Wanted: the rod at the back of a tonearm on which the counterweight screws in and out. Distances are behind the pivot, along the arm.

The rod is fixed in a block whose rear face is at 14 mm, with a 6.00 mm bore 9 mm deep. It must hold there without glue.

The counterweight, 107 g with its scale, has a 10 mm bore 25.6 mm long, with a helical groove of 6.2 mm lead, 2 mm wide at its mouth and 0.9 mm deep. The bore covers 15.7 to 41.3 mm at the front of its travel and 43.7 to 69.3 mm at the rear. Sprung 3 mm balls (spring 2.8 mm outside, M4 x 4 set screw behind) follow the groove and must stay in when the weight is taken off. The scale is read from above against the rod.

We need 6,000 a year.

No single ball can serve the whole travel: at the front the bore ends at 41.3 mm, and at the rear it begins only at 43.7 mm. So there are two, at 38 and 50.4 mm. They are two leads apart, so both fit the same groove.

Each ball sits in a cross hole, loaded from the far side. The hole is tapped M4 for the set screw, then 3.3 mm for ball and spring, and ends in a 2.8 mm mouth. The 3 mm ball stands out through it by up to 0.5 mm but cannot leave.

The rod is turned from 6061 aluminium, 9.95 mm for a free fit in the weight, and ends at 64 mm. Its shank is 6.03 mm and 8 mm long. As the press fit alone holds it, the shank is kept within 0.012 mm. A line 0.4 mm wide is engraved along the top for the scale, and the rod is anodised.

The model, in FreeCAD:

```python
"""Rear stub. Z counts backward from the pivot, and -Y is up."""

from math import radians, tan

import FreeCAD as App
import Part
from FreeCAD import Vector


def lean(height, angle):
    return height * tan(radians(angle))


BLOCK_REAR = -14
TICK_W = 0.4
TICK_DEPTH = 0.3
STUB_LINE = (16, 48)
STUB_D, STUB_END, STUB_SHANK, STUB_SEAT = 10, 64, 6, 8
BALL_Y = 38
BALL_LIP = 4.4
BALL_MOUTH = 2.8
BALL_SEAT = 3.3
BALL_TAP = 1
LEAD = 6.2
BALLS = [BALL_Y, BALL_Y + 2 * LEAD]  # one at least runs in the groove over the weight's whole travel


def face(points):
    return Part.Face(Part.makePolygon(points + points[:1]))


def spin(*points):
    """Revolves a profile of (diameter, z) points."""
    profile = face([Vector(d / 2, 0, z) for d, z in points])
    return profile.revolve(Vector(0, 0, 0), Vector(0, 0, 1), 360)


start, d, shank = -BLOCK_REAR, STUB_D - 0.05, STUB_SHANK + 0.03
stub = spin(
    (0, start - STUB_SEAT),
    (shank - 0.6, start - STUB_SEAT),
    (shank, start - STUB_SEAT + 0.6),
    (shank, start),
    (d, start),
    (d, STUB_END - 0.6),
    (d - 1.2, STUB_END),
    (0, STUB_END),
)

# each goes in from behind, and the narrow mouth keeps it when the weight is off
lip_end = BALL_LIP + lean((BALL_SEAT - BALL_MOUTH) / 2, 31)  # the drill's cone backs the lip
pocket = face([
    Vector(-d, 0, 0),
    Vector(-d, 4 / 2, 0),
    Vector(BALL_TAP, 4 / 2, 0),
    Vector(BALL_TAP, BALL_SEAT / 2, 0),
    Vector(BALL_LIP, BALL_SEAT / 2, 0),
    Vector(lip_end, BALL_MOUTH / 2, 0),
    Vector(d, BALL_MOUTH / 2, 0),
    Vector(d, 0, 0),
]).revolve(Vector(0, 0, 0), Vector(1, 0, 0), 360)
for z in BALLS:
    stub = stub.cut(pocket.translated(Vector(0, 0, z)))

# the scale ring is read against it
top, floor = -d / 2, -d / 2 + TICK_DEPTH
top_r = TICK_W / 2
floor_r = top_r - lean(TICK_DEPTH, 30)
line = face([
    Vector(-top_r, top, STUB_LINE[0]),
    Vector(top_r, top, STUB_LINE[0]),
    Vector(floor_r, floor, STUB_LINE[0]),
    Vector(-floor_r, floor, STUB_LINE[0]),
]).extrude(Vector(0, 0, STUB_LINE[1] - STUB_LINE[0]))

# half a cone rounds off each end
ends = []
for z, axis in zip(STUB_LINE, (Vector(0, 1, 0), Vector(0, -1, 0))):
    half = face([
        Vector(0, top, z),
        Vector(top_r, top, z),
        Vector(floor_r, floor, z),
        Vector(0, floor, z),
    ])
    ends.append(half.revolve(Vector(0, 0, z), axis, 180))
line = line.multiFuse(ends).removeSplitter()

result = stub.cut(line)
Part.show(result)
```
